Above each tray of a delivery robot, infrared rangers look out of the column to see whether a dish is there. They share a slit with a light bar. This part covers the rangers; three a robot, 6,000 a year.

Datum: the slit's middle on the column's outer face; y across, z up.

- Column wall: ABS, 3.8 mm thick, bowed outward to a radius of 900.
- Slit: 196 × 20, corner radius 5. The light bar fills the half below z=0 and meets this part there.
- Rangers: chips at y=±48, z=5, about 6.3 mm behind the outer face, each with a 3 mm foam light seal round it, 11 × 9, whose foot lies 1.6 mm further back. The seals are to be squeezed against this part.
- The wall's length may differ from this part's by some tenths, from moulding and warmth. No gap may show.
- Splashes and wiping.

Infrared-clear polycarbonate lets the rangers see out and looks dark from outside. It is injection moulded, because the pane is curved and has a flange.

The pane fills the slit's upper half and lies 1.6 mm below the column's face, where a dish pushed against the column won't scratch it. It is 195 mm long in a slit of 196. The half millimetre at each end takes up differences between the mouldings.

Behind the wall a flange, 1.5 mm thick, reaches 3 mm past the slit's edges at top and ends. It closes those gaps to the eye and to splashes, and is the bonding face. It also brings the back to 5.4 mm, so that the foam seals are squeezed by about half a millimetre.

The lower edge, where the light bar meets it, leans 0.6 degrees as draft. The light bar's edge leans the other way, which leaves a seam up to 0.24 mm wide between the two, and no flange lies behind it. Left open, the seam would show and let splashes through to the rangers, so the bonding adhesive fills it too. A bead is laid along the whole of this edge before the light bar is pushed in beside it from behind. What squeezes out is wiped off front and back before it sets, as the foam seals bear on the back from only 0.5 mm above the seam.

The model, in FreeCAD:

```python
"""Sensor window. x points out of the column; the slit's middle on the outer face is at (-140, 0, 0)."""

import math
import FreeCAD as App
import Part
from FreeCAD import Vector

COLUMN_WALL = 3.8
PLATE = 6.35
DEEP = 38.1
POST_X = -186
POST_REAR = POST_X + DEEP / 2
BACK_X = -140
BACK_BOW = 900
BACK_HALF = 199
BACK_R = 112
SLIT_W = 196
SLIT_H = 20
SLIT_END_GAP = 0.5  # at each end, for the mouldings' shrinkage; the flange closes it
ROOT_X = POST_REAR + PLATE


def slope(degrees):
    return math.tan(math.radians(degrees))


def back_plan(inset=0):
    """The section of the column's back."""
    half = BACK_HALF - inset
    r = BACK_R - inset
    # the round corners' centres are at (cx, +-cy), whatever the inset
    cy = BACK_HALF - BACK_R
    start = math.asin(cy / (BACK_BOW - BACK_R))
    cx = BACK_X - BACK_BOW + (BACK_BOW - BACK_R) * math.cos(start)
    middle = (start + math.pi / 2) / 2

    def corner(angle, side):
        return Vector(cx + r * math.cos(angle), side * (cy + r * math.sin(angle)), 0)

    top = Vector(cx, half, 0)
    bottom = Vector(cx, -half, 0)
    sides = Part.makePolygon([top, Vector(-400, half, 0), Vector(-400, -half, 0), bottom])
    arcs = [
        Part.Arc(bottom, corner(middle, -1), corner(start, -1)).toShape(),
        Part.Arc(corner(start, -1), Vector(BACK_X - inset, 0, 0), corner(start, 1)).toShape(),
        Part.Arc(corner(start, 1), corner(middle, 1), top).toShape(),
    ]
    return Part.Face(Part.Wire(sides.Edges + arcs))


def rounded_bar(x, width, height, radius, length):
    """A prism with round corners, along x."""
    bar = Part.makeBox(length, width, height, Vector(x, -width / 2, -height / 2))
    return bar.makeFillet(radius, [e for e in bar.Edges if e.BoundBox.XLength > length / 2])


def back_band(outer, inner):
    """A slice of the column's back between two insets, about the middle of a slit."""
    up = Vector(0, 0, 2 * SLIT_H)
    band = Part.makeBox(60, SLIT_W + 20, 2 * SLIT_H, Vector(BACK_X - 30, -(SLIT_W + 20) / 2, 0))
    band = band.common(back_plan(outer).extrude(up)).cut(back_plan(inner).extrude(up))
    return band.translated(Vector(0, 0, -SLIT_H))


way = 1
sunk = 1.6

window = back_band(sunk, COLUMN_WALL + 0.1).common(
    rounded_bar(ROOT_X, SLIT_W - 2 * SLIT_END_GAP, SLIT_H - 0.2, 4.9, 40)
)
flange = back_band(COLUMN_WALL + 0.1, COLUMN_WALL + 1.6).common(
    rounded_bar(ROOT_X, SLIT_W + 6, SLIT_H + 6, 8, 40)
)

# draft; adhesive fills the seam to the light bar
kept = Part.makeBox(80, SLIT_W + 40, 40, Vector(-40, -(SLIT_W + 40) / 2, 0))
kept.Placement = App.Placement(
    Vector(BACK_X - 10, 0, way * 0.03),
    App.Rotation(Vector(0, 0, 1), Vector(-slope(0.6), 0, way)),
)

result = window.fuse(flange).removeSplitter().common(kept)
Part.show(result)
```
